The owner sets a gramophone's speed with a lever, and its upright shaft must raise or lower a screw tip by a fraction of a millimetre. This part sits on that shaft and does the lifting. The shaft offers a 7.55 mm knurled land under a 9 mm shoulder; below, a wave washer of 12 mm outside diameter presses on the part's underside, which is the datum for heights. The tip belongs to a rounded M3 screw, points down, and stands 30.8 mm from the shaft's axis. At mid travel it should rest at a height of 3.7 mm; over 15.2 degrees of turn each way it should rise or fall 0.85 mm, evenly. It normally presses with about 0.5 N, and with up to 15 N if someone leans on the crank. The shop needs 400 a year.

At 30.8 mm radius, 15.2 degrees moves the contact 8.1 mm sideways. A rise of 0.85 mm over that is a slope of 6 degrees, so a plain tilted flat does the work and no curved cam track is needed.

The blank is laser-cut from 5 mm S235: a 14 mm round hub, which covers the wave washer, and a sector that ends in a straight edge 33.7 mm from the axis. Its corners lie about 20 degrees each side, so the tip still has about 3 mm of ramp beyond its end position. At the high corner the slope stays just within the plate's 5 mm, so the whole ramp fits in the sheet.

The ramp is milled in tilted jaws, from 20 mm outward, and the hub keeps its full thickness for the press fit. The bore is reamed to 7.5 mm and pressed over the knurl up to the shoulder. The part is tumbled and zinc-plated.

CAD program (CadQuery, mm):

```python
"""Speed cam. Its ramp raises or lowers the screw tip."""

from math import cos, radians, sin
import cadquery as cq

GOVERNOR_WHEEL, GOVERNOR_PINION = (0.5, 120, -0.3, -30), (0.5, 12, 0.3, 30)  # two gears (module, teeth, profile shift, helix); their spacing helps to place the screw tip


def pitch_radius(gear):
    return gear[0] * gear[1] / 2 / cos(radians(gear[3]))


def polar(r, angle):
    return cq.Vector(r * cos(radians(angle)), r * sin(radians(angle)))


GOVERNOR = polar(pitch_radius(GOVERNOR_WHEEL) + pitch_radius(GOVERNOR_PINION), -72)
SPEED = cq.Vector(43, -43)
PAD_R = 16
PAD_ARM = 24
PAD_TAIL = 28
CAM_T, CAM_HUB, CAM_HALF, CAM_SLOPE, CAM_RAMP, CAM_MIDDLE = 5, 7, 20, 6, 20, 3.7

PAD = GOVERNOR + cq.Vector(0, PAD_R)
TRIM = PAD + cq.Vector(PAD_ARM + PAD_TAIL, 0)
CAM_R = (TRIM - SPEED).Length


def cam_plate():
    rim = [polar(CAM_R + 5, side * CAM_HALF) for side in (-1, 1)]
    hub = cq.Workplane("XY").circle(CAM_HUB).extrude(CAM_T)
    return (
        cq.Workplane("XY")
        .polyline([(0, -CAM_HUB / 2), *((p.x, p.y) for p in rim), (0, CAM_HUB / 2)])
        .close()
        .extrude(CAM_T)
        .edges("|Z and >X")
        .fillet(2)
        .union(hub)
    )


ramp = (
    cq.Workplane("XY")
    .box(CAM_R, CAM_R, CAM_T, centered=(False, True, False))
    .translate((CAM_RAMP, 0, 0))
    .rotate((0, 0, 0), (1, 0, 0), CAM_SLOPE)
    .translate((0, 0, CAM_MIDDLE))
)

result = (
    cam_plate()
    .cut(ramp)
    .faces("<Z")
    .workplane(origin=(0, 0, 0))
    .hole(2 * 3.75)
)
```
